- Job: carries a microscope's balanced arm on an upright post, and lets it turn and slide there.
- Datum: post axis, z = 0 at the block's mid-height, x to the rear.
- Post: 30 mm, ground. The block runs on it through two bought flanged plastic bushes: bore 30, outside 34, 24 long behind a flange 42 across and 2 thick.
- A collar, 40 mm across and clamped on the post, carries the lower bush's flange at z = -63. It sets the height and holds the arm up when the swing knob is loose.
- Two side plates, inner faces at y = ±27, each with four 6.4 mm holes at x = ±19, z = ±53.
- A hand knob with an M8 x 20 brass-tipped stud comes through the far plate at x = 0, z = 0 and locks the swing on the post.
- Load: the arm's tipping moment, up to 45 Nm. The head hangs 0.8 m out.
- Room: a spring ends at x = -40 in front. Block and bushes stay under z = 65.
- Indoors, dry. 2,000 a year.

The 45 Nm sets the height. The block is 122 mm tall with a bush at each end, so the bush centres lie 100 mm apart and each takes 450 N. Over 30 x 26 mm that is only 0.6 MPa. Height also limits sag: 0.05 mm of play over 126 mm lowers the head by about 0.3 mm.

One section serves from end to end, so I saw the block from a 6063 extrusion, 51 x 54 mm with a 32 mm hole, and machine the fits. The hole is bored to 34 H7 right through; extruded at 34 it could come out too wide to grip the bushes. The 54 mm width sets the plates' spacing directly. Anodising finishes it.

The plate screws are M6, tapped 13.5 mm deep from both sides. At x = ±19 they run past the bore in the solid corners and never break into it. The M8 thread for the swing knob does go through to the bore, between the two bushes, so the brass tip bears on the post itself.

The model, in CadQuery:

```python
"""Swivel block."""

import cadquery as cq

SIDES = -1, 1  # near, far
PITCH = {2: 0.4, 3: 0.5, 4: 0.7, 5: 0.8, 6: 1, 8: 1.25, 10: 1.5, 12: 1.75}
LINK_W = 50
BOLT = 6
FLANGE_T = 2
GAP = LINK_W + 2 * FLANGE_T
INNER = GAP / 2
BLOCK_L = 51
BLOCK_H = 122
POST_BUSH_D = 34
BLOCK_SCREWS = [(19 * i, 53 * j) for i in SIDES for j in SIDES]


def drill(side, points, d, depth):
    """Holes (diameter, depth) into the near or far face."""
    face = cq.Workplane("XZ", origin=(0, side * INNER, 0))
    return face.pushPoints(points).circle(d / 2).extrude(side * depth)


block = (
    cq.Workplane("XY")
    .box(BLOCK_L, GAP, BLOCK_H)
    .edges("|Z")
    .fillet(1)
    .faces(">Z")
    .workplane(origin=(0, 0, 0))
    .hole(POST_BUSH_D)
)

for s in SIDES:
    block = block.cut(drill(s, BLOCK_SCREWS, BOLT, 13.5))
    block = block.cut(drill(s, BLOCK_SCREWS, BOLT - PITCH[BOLT], 13.5 + 2 * PITCH[BOLT]))

block = block.cut(drill(1, [(0, 0)], 8, 13))

result = block
```
